A bag palletizer turns on a ring that sits on a flat annular seat, bore 368 mm and outside 520 mm, whose underside is 231 mm above an anchored floor plate; the pedestal is the upright body between the two. Measured from one of eight 12.7 mm radial ribs that meet it at 45° steps, a stop post butts it at 292.5° and a bundle of cables enters at 202.5° to rise through the middle, while M16 bolts on a 325 mm circle above must be reached from below with a torque wrench. It carries 9.5 kN of weight, 3.9 kN·m of tipping and, when the arm hits its end stop, up to 20 kN·m of twist, in a dusty mill, and 60 are needed a year.

A closed drum suits tipping from every direction and leaves the middle free for cables and bolts. I make it 406.4 mm outside with a 12.7 mm wall, so it stands wholly under the seat and leaves 28 mm from the bolt circle to its inner face.

Two openings face each other, midway between ribs. One takes the cables; a wrench goes in by the other. Each is 132 mm high and 111 mm wide at the inner face. A 50 mm band stays whole under the seat.

At the openings the drum alone sees about 3.9 MPa from tipping and under 1 MPa from weight. The twist adds about 8 MPa of shear. The wall is therefore there for stiffness and sound welds.

Mild steel plate is laser-cut flat with both openings, rolled, and welded at one seam. The openings take 132 of the plate's 231 mm, and it would kink there in the rolls, so their cut-outs stay in on short tabs until the drum is round. That leaves only the tabs to cut in a curved wall.

CAD program (OpenSCAD, mm):

```openscad
// Pedestal.

$fn = 256;

T19 = 19.05;
PEDESTAL_D = 406.4;
PEDESTAL_WALL = 12.7;
SEAT_Z = 250;
PEDESTAL_H = SEAT_Z - T19;
WINDOW_ARC = 34;
WINDOW_Z = [68, 200];
WINDOWS = [90, 270];

// Revolves (radius, z) points about z.
module turned(profile, arc = 360) {
    rotate_extrude(angle = arc) polygon(profile);
}

// One hand hole lets in the cables. The slew brings each inner bolt of the ring to the other, where a torque wrench reaches it from below.
// The x axis lies 112.5 degrees on from the rib that the brief measures from, so the cables' hole, at 202.5 there, is at 90 here.
module pedestal() {
    r = PEDESTAL_D / 2;
    low = WINDOW_Z[0] - T19;
    high = WINDOW_Z[1] - T19;

    difference() {
        turned([[r - PEDESTAL_WALL, 0], [r, 0], [r, PEDESTAL_H], [r - PEDESTAL_WALL, PEDESTAL_H]]);
        for (angle = WINDOWS)
            rotate([0, 0, angle - WINDOW_ARC / 2])
                turned([[r / 2, low], [r + 1, low], [r + 1, high], [r / 2, high]], WINDOW_ARC);
    }
}

pedestal();
```
